After winding, every slot of a servo motor's stator must be closed towards the rotor, and the two coils in it, which belong to different phases, must be kept apart. You have twelve slots a motor, 144,000 a year.

Measured from the motor's axis along the teeth, the slot begins at 37 mm with a 3 mm wide mouth, and the coils begin at 38.3 and end at 50.7. On the slot's centre line its bottom is at 53.8. The tooth flanks on its two sides lean 15° each way from that line. Paper 0.3 thick with its play lines the slot and is 56 long. A free lane of 3.9 mm lies between the two coils. The part goes in from the end, past finished coils, and is then varnished in. The winding runs at about 105 °C on 200 V.

One shape has to do two jobs along 56 mm, so it is a T profile: the foot closes the mouth and the stem parts the phases. The section never changes, so I extrude it in PPS with 40% glass, which stays stiff well above 105 °C, and cut it to the paper's length.

The foot is 1 mm thick and fills the space between the paper and the first turns. Its two wings stand square to the tooth flanks and lap the paper by about 3 mm on each side of the mouth, which lengthens the creepage path from wire to tooth tip. They stop 0.5 short of the paper on the flanks, so the wedge slides in without scraping it.

The stem is 1 mm thick, leaving 1.4 on each side in the lane. It reaches to radius 51, which parts the coils over nearly their whole depth.

The part in CadQuery (millimetres):

```python
"""Slot wedge."""

import math
import cadquery as cq

SHEETS = 100
SHEET_T = 0.5
CORE_LENGTH = SHEETS * SHEET_T
TEETH = 12
TOOTH_WIDTH = 9.5
TOOTH_FROM = 37
LINER_PLAY, LINER_T = 0.05, 0.25  # one paper a slot runs through the core and both insulators: 3 mm of creepage at its ends, 4 under the wedge
LINED = LINER_PLAY + LINER_T
WEDGE_T, WEDGE_REACH, WEDGE_PLAY = 1, 51, 0.5
CAP_T = 3
LINER_LENGTH = CORE_LENGTH + 2 * CAP_T
COIL_FROM = TOOTH_FROM + LINED + WEDGE_T


def wedge():
    """Its foot laps the paper on both sides of the slot's mouth; its stem stands between the two phases."""
    edge, middle = TOOTH_WIDTH / 2 + LINED + WEDGE_PLAY, math.tan(math.pi / TEETH)
    under, over = COIL_FROM - WEDGE_T, COIL_FROM
    foot = (
        cq.Workplane("XY")
        .polyline([(under, edge), (over, edge), (over, over * middle), (under, under * middle)])
        .close()
        .extrude(LINER_LENGTH)
        .rotate((0, 0, 0), (0, 0, 1), -180 / TEETH)
        .mirror("XZ", union=True)
    )
    stem = (
        cq.Workplane("XY")
        .box(WEDGE_REACH - COIL_FROM - WEDGE_T, WEDGE_T, LINER_LENGTH, centered=(False, True, False))
        .translate((COIL_FROM + WEDGE_T, 0, 0))
    )
    return foot.union(stem)


result = wedge()
```
